This plate closes the right flank of a tracked pool robot between its two wheels, and backs the track when something presses it inward.

Datum (mm): floor z 0; y 0 midway between the axles, nose toward -y; x outward from the robot's middle.
- Mounting: two chassis bosses, 7.8 across, end at x 116, at (y, z) = (-63, 56) and (58, 57), with pilot holes for 3.5 mm screws.
- Wheels: radius 45 at (-132, 51) and 50 at (132, 56); outer faces at x 143.
- Track: x 101 to 141. The inner face runs at z 6 below, and above from z 96 at the front axle to 106 at the rear. Teeth 2.5 high stand inward from it, x 104.5 to 137.5.
- Load: 75 N on the lower run, when the full robot is set down on an edge.
- Outer limit: x 160.
- Sun, sand, chlorinated water; 60,000 a year.

Two jobs, one moulding: a 2.5 mm face outside, thinned to 1.6 mm where a facet is cut low on it, and two ledges inside that reach in behind the track. ASA keeps its colour in the sun.

The ledges are 184 mm long and stand 1 mm clear of the track's teeth, so they touch only when the track is pushed in. They are 2.2 mm thick at the face and thin toward their free edge for draft. With 75 N at 20 mm from the root, spread over the full length, the stress is 1,500 / 148 = 10 MPa. A sharp stone would concentrate that, so it needs a test. An edge that lies across the track concentrates it too: on a plain ledge it would bear on only about 40 mm, twice the lever, and 1,500 / 32 = 47 MPa, where ASA yields near 45. So the lower ledge has ten ribs on top, 1.5 mm thick at the face, up to 10 mm deep and no more than 21 mm apart, the end ones within 9 mm of the ledge's ends. They run on up the inside of the face past the facet, to z 45; only the rearmost, which lies beyond the facet, stops at z 32 to clear the wheel. One of them stands under each post and runs on up into it: an edge below a post sends nearly all the load there, and the bare face would be the next weak spot. Even one rib alone carries the load, except the rearmost. Behind the facet it is at least 12 mm deep, and with 20 mm of the 1.6 mm face it has a section modulus of about 67 mm³; 75 N at 21 mm then makes 1,575 / 67 = 24 MPa. There the ribs are nearly as thick as the face, so faint sink marks may show on the facet. The rearmost rib ends on the bare face and hands its load on to its neighbour, 13 mm away. The face and ledge between them have a torsion constant of about 200 mm⁴, so they twist at 1,575 × 2.5 / 200 = 20 MPa in shear, where ASA yields near 26.

The face crowns out to x 145 and is cut about 1.2 mm clear of both wheels. Two posts run in to the bosses. Their 8 mm cups sink the screw heads below the face and leave a 2.5 mm floor for them to clamp.

The model, in build123d:

```python
"""Right side plate. It is mirrored from the left one and lies at negative x: the brief's x is -x here."""

import math
from functools import cache
from build123d import *

WALL = 2.5
DRAFT = 0.6
SLOPE = math.tan(math.radians(DRAFT))
FRONT_AXLE, REAR_AXLE = (-132, 51), (132, 56)
FRONT_R, REAR_R = 45, 50
WHEEL_IN = 101.5
TRACK_TOOTH_H = 2.5
PLATE_EDGE, PLATE_CROWN, PLATE_END, PLATE_SEAT = 141, 145, 108, 116
PLATE_SCREWS = [(-63, 56), (58, 57)]  # y, z
RIM_END, RIM_ROOT_R = 92, 1  # the rims end short of the dishes round the wheels
CLEAR_D = 3.9
FOOT_RIB_T = 1.5  # at the face
FOOT_RIBS = [(-83, 45), (-63, 51), (-43, 45), (-23, 45), (-3, 45), (17, 45), (38, 45), (58, 52), (71, 45), (84, 32)]  # y, top: two end in the posts' walls, and the last clears the wheel


def peg(d, z0, z1, at=(0, 0), draft=DRAFT, plane=Plane.XY):
    """A boss, pin or hole of diameter d at z0 that narrows by its draft on the way to z1."""
    base = Plane(plane.from_local_coords((*at, z0)), plane.x_dir, plane.z_dir * (1 if z1 > z0 else -1))
    long = abs(z1 - z0)
    return Solid.make_cone(d / 2, d / 2 - long * math.tan(math.radians(draft)), long, base) if draft else Solid.make_cylinder(d / 2, long, base)


def cross_peg(d, x0, x1, at, draft=DRAFT):
    """The same across the robot, at (y, z)."""
    return peg(d, x0, x1, at, draft, Plane.YZ)


def corners(part, way=1, least=50):
    """The edges at which two faces turn by more than least degrees: inside corners (way 1) or outside ones (-1)."""
    sides = {}
    for face in part.faces():
        for edge in face.edges().filter_by(lambda edge: edge.length > 0.01):
            sides.setdefault(edge, []).append((face.normal_at(edge @ 0.5), edge % 0.5))
    turn = lambda first, second: way * second[0].cross(first[0]).dot(first[1])
    return ShapeList(edge for edge, pair in sides.items() if len(pair) == 2 and turn(*pair) > math.sin(math.radians(least)))


def track_line(y, inset):
    """The height of the upper run's inner face, less inset."""
    return FRONT_AXLE[1] + FRONT_R + (y - FRONT_AXLE[0]) * math.tan(TRACK_TILT) - inset


TRACK_TILT = 2 * math.atan2(REAR_R - FRONT_R, REAR_AXLE[0] - FRONT_AXLE[0])
TRACK_FOOT = FRONT_AXLE[1] - FRONT_R


def plate_outline(inset, end, x):
    return Wire.make_polygon([(x, -end, TRACK_FOOT + inset), (x, end, TRACK_FOOT + inset), (x, end, track_line(end, inset)), (x, -end, track_line(-end, inset))])


def plate_rims(inset, end, way):
    """A block between the runs of the track, which narrows away from the plate (way 1) or widens (-1)."""
    lean = way * (PLATE_CROWN - WHEEL_IN) * SLOPE
    return Solid.make_loft([plate_outline(inset + lean, end - lean, WHEEL_IN + 2), plate_outline(inset, end, PLATE_CROWN + 1)], ruled=True)


@cache
def plate_crown(inset=0.0):
    """All that lies behind the side plate's face: crowned, and dished round both wheels."""
    with BuildPart() as crown:
        with BuildSketch(Plane.XZ):
            with BuildLine():
                arc = ThreePointArc((PLATE_EDGE - 0.8 - inset, 0), (PLATE_CROWN - inset, 55), (PLATE_EDGE - 0.8 - inset, 110))
                Polyline(arc @ 1, (WHEEL_IN, 110), (WHEEL_IN, 0), arc @ 0)
            make_face()
        extrude(amount=PLATE_END + 5, both=True)
        for axle, radius in ((FRONT_AXLE, FRONT_R), (REAR_AXLE, REAR_R)):
            add(cross_peg(2 * (radius + 20), PLATE_CROWN + 1.5 - inset, PLATE_EDGE - 1.4 - inset, axle, 73), mode=Mode.SUBTRACT)
    return crown.part


def foot_rib(y, top):
    """A rib on the lower ledge that runs on up the inside of the face, from which it thins by its draft."""
    foot = TRACK_FOOT + TRACK_TOOTH_H + 2.1  # within the ledge

    def section(x, z):
        t = FOOT_RIB_T / 2 - (PLATE_CROWN - WALL - x) * SLOPE
        return Wire.make_polygon([(x, y - t, foot), (x, y + t, foot), (x, y + t, z), (x, y - t, z)])
    return Solid.make_loft([section(WHEEL_IN + 4, foot + 4), section(PLATE_CROWN - 22, foot + 11), section(PLATE_CROWN - 15, top), section(PLATE_CROWN, top)], ruled=True)


@cache
def make_left_side_plate():
    guide = TRACK_TOOTH_H + 1
    with BuildPart() as plate:
        add(plate_crown() - plate_crown(WALL))
        add(Solid.extrude(Face(plate_outline(0.6, PLATE_END, WHEEL_IN + 20)), (30, 0, 0)), mode=Mode.INTERSECT)
        rims = plate_rims(guide, RIM_END, 1) - plate_rims(guide + 2.2, PLATE_END, -1).moved(Location((-0.5, 0, 0)))
        add(rims & plate_crown(WALL / 2))  # they back the track's two runs
        fillet(corners(plate.part), RIM_ROOT_R)
        add([cross_peg(2 * (radius + 1.6), WHEEL_IN - 1, PLATE_CROWN + 2, axle) for axle, radius in ((FRONT_AXLE, FRONT_R), (REAR_AXLE, REAR_R))], mode=Mode.SUBTRACT)
        with BuildSketch(Plane.XZ) as facet:  # the lens-shaped facet low on its face
            Polygon((PLATE_CROWN - 1.7, 33), (PLATE_CROWN + 1, 4), (PLATE_CROWN + 4, 4), (PLATE_CROWN + 4, 50), (PLATE_CROWN + 0.5, 50), align=None)
        add(Solid.revolve(facet.sketch.face().rotate(Axis((PLATE_CROWN + 2200, 0, 0), (0, 0, 1)), -2.4), 4.8, Axis((PLATE_CROWN + 2200, 0, 0), (0, 0, 1))), mode=Mode.SUBTRACT)
        for at in PLATE_SCREWS:
            add(cross_peg(12, PLATE_CROWN - 1.5, PLATE_SEAT, at))
            fillet(plate.edges(Select.NEW), RIM_ROOT_R)
            add([cross_peg(8, PLATE_CROWN + 1, PLATE_SEAT + WALL, at), cross_peg(CLEAR_D, PLATE_SEAT - 1, PLATE_SEAT + 4, at, 0)], mode=Mode.SUBTRACT)
        add([foot_rib(*rib) & plate_crown(WALL / 2) for rib in FOOT_RIBS])  # they carry an edge that lies across the track
    return plate.part


@cache
def make_right_side_plate():
    with BuildPart() as plate:
        add(make_left_side_plate())
        mirror(about=Plane.YZ, mode=Mode.REPLACE)
    return plate.part


result = make_right_side_plate()
```
